A hollow robot joint passes a cable bundle 53 mm across through its reducer. A tube must keep the cables away from turning gears and grease. It turns with the reducer's output. Depths are from the output's face.

- Output: a recess 83 mm across and 6 deep, an O-ring room 65.2 mm across down to 8.4, then a 62 mm bore. Four M3 threads in the recess floor, on a 73 mm circle. The O-ring's cord is 2 mm.
- A casting is bolted flat over the output's face.
- From 58 to 90, the reducer's input spins round the tube at up to 735 rpm, with a 62 mm bore.
- A 60 × 80 × 8 lip seal from 107 to 115 runs on the tube at up to 120°/s. The housing ends at 115.
- The reducer's bearings must take no press force.
- 800 a year, two in each robot.

Cables inside and seal outside leave a 3 mm wall: 54 mm bore, 60 mm outside. Steel C45 can be hardened where the lip runs and ground there, which a rubber seal needs.

Pressing the tube in would load the reducer's bearings, so it slides. A land of 61.96 mm, ending 25 mm down, centres it in the 62 mm bore. Beyond that it drops to 60 mm, which leaves 1 mm all round under the spinning input.

An 82 × 6 mm flange fills the recess flush, so the casting still seats on the output. Its four M3 heads are sunk 3.4 mm for the same reason. The flange also closes the O-ring's room, where the cord is squeezed from 2 to 1.6 mm.

The tube stops at 114.5 mm, just short of the housing's end. It is turned from tube stock.

The seal's lip must pass over this end when the housing goes on. The free lip is a millimetre or more under 60 mm, so an outer edge broken by only 0.3 mm, to 59.4 mm, would damage it. A cone over the last 3 mm, down to 57 mm, spreads the lip instead. It is polished, and blended into the ground surface. It starts at 111.5 mm, clear of the lip's track near 110 mm.

A bore flared to 57 mm would leave no rim there, so the bore runs straight. The rim is 1.5 mm thick, and both its edges are rounded by 0.5 mm, so that no sharp edge meets the lip or the twisting cables.

The model, in build123d:

```python
"""Large cable tube."""

import math
from collections import namedtuple
from build123d import *

Bearing = namedtuple("Bearing", "name bore outer width grams")
BEARING_6004, BEARING_6003 = Bearing("BEARING 6004", 20, 42, 12, 0), Bearing("BEARING 6003", 17, 35, 10, 0)
Winding = namedtuple("Winding", "d stack overhang gap bore rim torque stator_grams rotor_grams")
Brake = namedtuple("Brake", "torque d length circle screw screw_length bore hub hub_length disc key grams")
Motor = namedtuple("Motor", "name winding brake body square circle screw pilot nose nose_length key front rear seal tie_circle tie_screw tie_length socket_at lead lead_at")
LARGE_MOTOR = Motor("Large", Winding(115, 50, 6.5, 87, 72, 2.8, 8.2, 1470, 683), Brake(20, 103, 42.8, 90, 5, 50, 14, 30, 20, 7, (5, 14), 1500),
                    131, 132, 150, 8, 56, 14, 29.5, (5, 14), BEARING_6004, BEARING_6003, 35, 123, 4, 20, 26, 6, 47)
Drive = namedtuple("Drive", "name rated ratio grams flange case length ledge circle screw screw_length output output_circle output_screw "
                            "tube sleeve gear_circle teeth cavity track motor lid inlet stay")
LARGE_DRIVE = Drive("Large", 1176, 36.75, 19500, 250, 199, 72, 42, 233, 10, 35, 172, 140, 12, 60, 100, 84, 108, 168, 240, LARGE_MOTOR, 199, 135, (97, 270))
TUBE_LAND = 25
TUBE_CONE, TUBE_ROUND = (3, 3), 0.5  # the far end's polished cone, which spreads the seal's lip: by how much it narrows, and its length; round on both edges of the rim
TUBE_FLANGE, TUBE_RIM, TUBE_CIRCLE, TUBE_SCREW_SEAT = 6, 22, 13, 3.4  # its flange: thickness; by how much rim and screw circle are wider than the tube; depth of the counterbores
GEAR_CASE_HEIGHT = 43
PLAY = 0.04
LEAD_IN = 0.5
Thread = namedtuple("Thread", "pitch clearance head counterbore socket")
THREADS = {3: Thread(0.5, 3.4, 5.5, 6, 2.5), 4: Thread(0.7, 4.5, 7, 8, 3), 5: Thread(0.8, 5.5, 8.5, 10, 4), 6: Thread(1, 6.6, 10, 11, 5),
           8: Thread(1.25, 9, 13, 15, 6), 10: Thread(1.5, 11, 16, 18, 8), 12: Thread(1.75, 13.5, 18, 20, 10), 20: Thread(2.5, 22, 30, 33, 17)}
DRILL_POINT = 140
OVER = Rot(180, 0, 0)


def pair(value):
    return value if isinstance(value, tuple) else (value, value)


Holes = namedtuple("Holes", "name kind places d depth thread pitch tapped", defaults=(0, 0, 0))


def polar(radius, angle):
    return radius * math.cos(math.radians(angle)), radius * math.sin(math.radians(angle))


def spots(points, z, down=False, at=Location()):
    return [at * Pos(x, y, z) * (OVER if down else Location()) for x, y in points]


def bolt_circle(d, count, z, down=False, first=0, at=Location()):
    angles = count if isinstance(count, tuple) else [first + 360 * k / count for k in range(count)]
    return spots([polar(d / 2, angle) for angle in angles], z, down, at)


def clearance(name, places, size, depth):
    return Holes(name, "through", places, THREADS[size].clearance, depth)


def counterbored(name, places, size, depth, sunk):
    return [clearance(name, places, size, depth), Holes(name, "flat", places, THREADS[size].counterbore, sunk)]


def drill(holes):
    """The holes as solids to take away."""
    cutters = []
    for h in holes:
        point = h.d / 2 / math.tan(math.radians(DRILL_POINT / 2)) if h.kind in ("blind", "reamed") else 0
        past = 0.5 * (h.kind == "through")
        mouth = (h.thread or h.d) / 2
        wall = [(mouth, -h.tapped), (h.d / 2, -h.tapped), (h.d / 2, -h.depth)] if h.thread and not past else [(mouth, -h.depth - past)]
        cutter = turned([(0, 0.5), (mouth, 0.5), *wall, (0, -h.depth - past - point)])
        cutters += [cutter.moved(place) for place in h.places]
    return cutters


Profile = namedtuple("Profile", "outside bore")  # each a run of (radius, z) with z rising


def steps(z, *lengths):
    """A run of (radius, z) from z on: each length is (diameter, end), or ((diameter, diameter), end) for a cone."""
    run = []
    for d, end in lengths:
        run += [point for point in ((pair(d)[0] / 2, z), (pair(d)[1] / 2, end)) if not run or math.dist(point, run[-1]) > 1e-6]
        z = end
    return run


def profile(outside, bore=None):
    """The section of a turned piece, with a lead-in on every square outer corner that has room for one."""
    bore = bore or [(0, outside[0][1]), (0, outside[-1][1])]

    def broken(run, other, way):
        whole, out = [other[0], *run, other[-1]], []
        for a, b, c in zip(whole, whole[1:], whole[2:]):
            before, after = math.dist(a, b), math.dist(b, c)
            turn = ((b[0] - a[0]) * (c[1] - b[1]) - (b[1] - a[1]) * (c[0] - b[0])) / before / after
            size = LEAD_IN if min(before, after) >= 2.5 else 0.3
            if turn * way > 0.99 and b[0] > 0 and min(before, after) >= 0.9:
                out += [tuple(v + (w - v) * size / length for v, w in zip(b, p)) for p, length in ((a, before), (c, after))]
            else:
                out.append(b)
        return out

    return Profile(broken(outside, bore, 1), broken(bore, outside, -1))


def section(shape):
    """The half section of a profile or of a closed run of (radius, z), to revolve about Z."""
    points = [*shape.outside, *shape.bore[::-1]] if isinstance(shape, Profile) else shape
    return Face(Wire.make_polygon([(r, 0, z) for r, z in points]))


def turned(points):
    return Solid.revolve(section(points), 360, Axis.Z)


def tube_land(drive):
    return drive.tube + 2 - PLAY


def tube_screws(drive, z):
    return bolt_circle(drive.tube + TUBE_CIRCLE, 4, z, True, 45)


def cable_tube_profile(drive):
    end, bore, (narrowing, length) = drive.length + GEAR_CASE_HEIGHT - 0.5, drive.tube - 6, TUBE_CONE
    return profile(steps(0, (drive.tube + TUBE_RIM, TUBE_FLANGE), (tube_land(drive), TUBE_LAND), (drive.tube, end - length), ((drive.tube, drive.tube - narrowing), end)),
                   steps(0, (bore, end - 1.5 * TUBE_ROUND), (bore, end)))  # so short a last step keeps its corner square, for the round


def cable_tube_holes(drive):
    return counterbored("flange screws", tube_screws(drive, 0), 3, TUBE_FLANGE, TUBE_SCREW_SEAT)


drive = LARGE_DRIVE

with BuildPart() as part:
    revolve(section(cable_tube_profile(drive)))
    fillet(part.edges().filter_by(GeomType.CIRCLE).group_by(Axis.Z)[-1], TUBE_ROUND)
    add(drill(cable_tube_holes(drive)), mode=Mode.SUBTRACT)

result = part.part
```
